Wooden robot fingers slip on painted cubes, so each fingertip gets a soft cover; 6,000 are needed a year. The tip is a stack of two 3 mm wooden layers with a 3 mm gap between them, 9 mm high and 6 mm wide in all. The plywood varies from 2.8 to 3.2 mm, which makes the stack 8.6 to 9.4 mm high. It is straight for 13 mm from its end, and its end corners are chamfered by 0.5 mm. The cover presses on 20 mm cubes with up to about 1.5 N. Pupils put it on by hand without glue, it must stay on when they tug at it, and both the wood's cut and the cover's own size can stray by a tenth or two. Used indoors.

Natural rubber grips painted wood and stretches, so the cover can hold itself on. It is compression-moulded: at 6,000 a year a simple cavity and core suffice, the finished sleeve peels off the core, and the flash falls at the open rim.

One pocket goes over both layers. It measures 8.2 × 5.4 mm, 0.8 less than the nominal tip over the height and 0.6 less across the width. Across the width, 0.2 mm of stretch remains when wood and rubber both stray by 0.2 mm. Over the height, two 2.8 mm layers make 8.6 mm, and a pocket 0.2 mm too large is 8.4 mm high, which keeps 0.2 mm of stretch there too; with only 0.6 taken off, none would remain. It is 12.5 mm deep, within the tip's straight part. A 0.7 mm chamfer opens the mouth to 9.6 × 6.8 mm, which clears even the thickest tip, so it starts on easily.

Outside it is 12 × 9 × 14 mm, with side walls of 1.8 and 1.9 mm and a 1.5 mm end. The long edges are rounded by 1.5 mm and the closed end by 1 mm. With the chamfer, that leaves 1.0 mm of rubber at the corners of the rim, where a tear would start; long edges rounded by 3 mm would leave only 0.4 mm there.

The model is in CadQuery.

```python
"""Tip sleeve. Open at z = 0. One pocket is stretched over the tips of a finger's two layers."""

import cadquery as cq

PLY = 3
SPACER_L = 3
TIP_W = 6
FINGER_H = 2 * PLY + SPACER_L
SLEEVE_WALL, SLEEVE_DEPTH, SLEEVE_CORNER = 1.5, 12.5, 1.5
SLEEVE_STRETCH, SLEEVE_LEAD = (0.8, 0.6), 0.7  # stretch over the height, where both layers' thickness strays, and across the width

pocket = (
    cq.Workplane("XY")
    .rect(FINGER_H - SLEEVE_STRETCH[0], TIP_W - SLEEVE_STRETCH[1])
    .extrude(SLEEVE_DEPTH)
)

sleeve = (
    cq.Workplane("XY")
    .rect(FINGER_H + 2 * SLEEVE_WALL, TIP_W + 2 * SLEEVE_WALL)
    .extrude(SLEEVE_DEPTH + SLEEVE_WALL)
    .edges("|Z")
    .fillet(SLEEVE_CORNER)
    .faces(">Z")
    .edges()
    .fillet(1)
    .cut(pocket)
    .edges(
        cq.selectors.BoxSelector(
            (-FINGER_H / 2, -TIP_W / 2, -0.1),
            (FINGER_H / 2, TIP_W / 2, 0.1),
            boundingbox=True,
        )
    )
    .chamfer(SLEEVE_LEAD)
)

result = sleeve
```
